When the user lets go of this hand tool, something must push its two handles apart. That is your part, one per tool, 20,000 a year.

The handles hinge on a bolt 7.85 mm in diameter. Between their side walls there is 10.4 mm of clear width, centred on the bolt's length. With the tool stowed, the floors of the two handles lie 23.4 mm above and below the hinge axis at 18 mm behind it, and you can press on them there, in the middle: they are rounded into the side walls at about 5 mm radius. From that position the handles spread by another 14° to full opening and close by 7° to full squeeze.

Give at least 0.25 N·m at full opening, so that nothing rattles, and no more than 0.65 N·m at full squeeze. It must not scrape the plated floors with a sharp end. Some rain and oil will reach it.

A torsion spring round the bolt fits the space and needs no fixing of its own. It is 1.8 mm spring steel wire, coiled about 4¼ turns at 10.8 mm mean diameter, then stress relieved and phosphated. The 9 mm bore clears the bolt, and the coil is 9.7 mm long in the 10.4 mm gap.

With the legs counted as half a turn, the rate is E·d⁴/(64·D·n) = 206,000 × 10.5/(64 × 10.8 × 4.8) = 650 N·mm/rad, or 11.4 N·mm per degree. Wound up by 40° when stowed, it gives 0.3 N·m at full opening and 0.54 N·m at full squeeze. Nominal bending stress is then 32M/(πd³) = 940 MPa. Squeezing winds the coil tighter.

Each leg bends 10° sideways to reach the middle of its floor. A 50° foot turns the cut end away from the plating.

CAD program (CadQuery, mm):

```python
"""Spring, drawn as it sits in the stowed tool, already wound up by 40°.

Make it with its legs 124° apart at the coil, not the 84° drawn here.
The hinge axis is z, and x points back along the handles.
"""

import math

import cadquery as cq

WIRE, COIL_R, COILS, COIL_PITCH = 1.8, 5.4, 4, 1.85  # the handle bolt is its arbor
LEG_ANGLE, LEG_ROOT, LEG = 42, 6, 19.8  # each leg before and after its bend
LEG_BEND, LEG_R = 10, 4  # brings the leg's foot into the middle of the channel's floor
FOOT_BEND, FOOT = 50, 4  # turns the wire's cut end off the floor
WRAP = COILS * 360 + 180 - 2 * LEG_ANGLE


def bend(angle):
    """End of a bend that leaves the origin along x and turns by angle."""
    turn = math.radians(abs(angle))
    return LEG_R * math.sin(turn), math.copysign(LEG_R * (1 - math.cos(turn)), angle)


def spring_leg(start, side):
    """Centre line of a leg from the coil's end: side 1 the upper, -1 the lower."""
    angle = math.radians(side * LEG_ANGLE)
    upright = cq.Plane(
        origin=start,
        xDir=(math.cos(angle), math.sin(angle), 0),
        normal=(math.sin(angle), -math.cos(angle), 0),
    )
    leg = (
        cq.Workplane(upright)
        .lineTo(LEG_ROOT, 0)
        .tangentArcPoint(bend(side * LEG_BEND))
        .polarLine(LEG, side * LEG_BEND)
    )
    shin = leg.val()
    along = shin.tangentAt(1)
    ankle = cq.Plane(origin=shin.endPoint(), xDir=along, normal=upright.zDir.cross(along))
    turn = -side * FOOT_BEND
    foot = cq.Workplane(ankle).threePointArc(bend(turn / 2), bend(turn)).polarLine(FOOT, turn)
    return cq.Wire.assembleEdges(leg.wire().val().Edges() + foot.wire().val().Edges())


def spring_path():
    """Centre lines of the upper leg, the coil about z, and the lower leg."""
    high = COIL_PITCH * WRAP / 360
    coil = cq.Wire.makeHelix(COIL_PITCH, high, COIL_R, center=cq.Vector(0, 0, -high / 2)).rotate(
        cq.Vector(0, 0, 0), cq.Vector(0, 0, 1), 90 + LEG_ANGLE
    )
    return spring_leg(coil.startPoint(), 1), coil, spring_leg(coil.endPoint(), -1)


upper, coil, lower = spring_path()
spring = (
    cq.Workplane(cq.Plane(origin=coil.startPoint(), normal=coil.tangentAt(0)))
    .circle(WIRE / 2)
    .sweep(coil, isFrenet=True)
)
for end, leg in (("<Z", upper), (">Z", lower)):
    spring = (
        spring.faces("%PLANE")
        .faces(end)
        .wires()
        .toPending()
        .sweep(leg, transition="transformed")
    )

result = spring
```
